Design the gear that takes the motor's speed down first in a robot's wheel drive. The motor carries a 12-tooth pinion of module 0.5 with a profile shift of +0.3, at heights 0.5 to 5.5 mm above the case floor. It is 14.0 mm from our gear's axis. The next gear in line is 18.6 mm away on the opposite side: 50 teeth, module 0.6, shift -0.3, at heights 6 to 10.

Our gear spins on a fixed 2 mm steel pin, between the floor and a cover boss at 10.35 mm. It passes 0.031 N m at peak and turns at about 1,340 rpm, both ways, in a closed greased case. Yearly need: 600,000.

From 14.0 mm at module 0.5 I get 44 teeth against the motor's 12, and from 18.6 mm at module 0.6 a 12-tooth pinion against the 50. The pinion is shifted +0.3 to avoid undercut and the wheel -0.3 to match the motor's.

The load is light: 0.031 / 0.0036 = 8.6 N on the pinion, or about 12 MPa on 4 mm of face with a form factor of 0.3. Acetal carries that and slides well on steel, so the gear is one moulding with a 2.15 mm bore and no bush.

The large wheel's teeth are only 4 mm wide, from 1 to 5 mm above the floor. They stay fully on the motor's pinion as the gear floats. The whole gear is 10.0 mm long, which leaves 0.35 mm of end play. A 4.6 mm boss keeps the wheel off the floor. Its web is 1.8 mm thick and lies 1.1 mm below the wheel's faces. Three pin gates sit on it, because a gate's stub on the pinion's end face would rub on the cover boss.

CAD program (CadQuery, mm):

```python
"""First gear, drawn about its axis; the case floor lies at z = 2."""

import math
import cadquery as cq

PINION, SHIFT = 12, 0.3
WHEEL_STAGES = [(0.8, 47), (0.6, 50), (0.5, 44)]  # module and wheel's teeth, from the axle to the motor
CASE_BASE = 2
CASE_H = 12.6


def polar(r, angle):
    return r * math.cos(math.radians(angle)), r * math.sin(math.radians(angle))


def teeth(module, count, z, shift=0, gap_first=False):
    """A spur gear's outline at height z, 20 degree involute, with a tooth or a gap on +x."""
    pitch, pressure = module * count / 2, math.radians(20)
    base, root, tip = pitch * math.cos(pressure), pitch + module * (shift - 1.25), pitch + module * (shift + 0.95)
    thick = module * (math.pi / 2 + 2 * shift * math.tan(pressure) - 0.12)
    involute = lambda a: math.tan(a) - a
    half = lambda r: math.degrees(thick / 2 / pitch + involute(pressure) - involute(math.acos(min(base / r, 1))))
    middle, step = (base + tip) / 2, 360 / count
    first = step * gap_first / 2
    profile = cq.Workplane("XY", origin=(0, 0, z)).moveTo(*polar(root, first - half(root)))
    for k in range(count):
        at = first + step * k
        profile = (
            profile.lineTo(*polar(base, at - half(base)))
            .threePointArc(polar(middle, at - half(middle)), polar(tip, at - half(tip)))
            .lineTo(*polar(tip, at + half(tip)))
            .threePointArc(polar(middle, at + half(middle)), polar(base, at + half(base)))
            .lineTo(*polar(root, at + half(root)))
            .lineTo(*polar(root, at + step - half(root)))
        )
    return profile.close()


TIER_A = (2.5, 7.5)
TIER_B = (8, 12)


def gear_wheel(module, count, z0, z1, hub):
    """A wheel with a rim, a thin web and a hub."""
    rim = module * (count / 2 - 1.25 - SHIFT) - 1.5
    wheel = teeth(module, count, z0, -SHIFT, True).extrude(z1 - z0)
    for face, way in ((z0, 1), (z1, -1)):
        web = face + way * (z1 - z0 - 1.8) / 2
        recess = (
            cq.Workplane("XZ")
            .polyline([(hub / 2, face), (rim, face), (rim - 0.1, web), (hub / 2 + 0.1, web)])
            .close()
            .revolve(360, (0, 0, 0), (0, 1, 0))
        )
        wheel = wheel.cut(recess)
    return wheel


def pinion(module, count, z0, z1):
    return teeth(module, count, z0, SHIFT).extrude(z1 - z0)


boss = cq.Workplane("XY", origin=(0, 0, CASE_BASE + 0.2)).circle(4.6 / 2).extrude(TIER_A[1] - CASE_BASE - 0.2)
bore = cq.Workplane("XY").circle(2.15 / 2).extrude(CASE_H)

result = (
    gear_wheel(*WHEEL_STAGES[2], TIER_A[0] + 0.5, TIER_A[1] - 0.5, 9.4)
    .union(pinion(WHEEL_STAGES[1][0], PINION, TIER_A[1] - 1, TIER_B[1] + 0.2))
    .union(boss)
    .cut(bore)
)
```
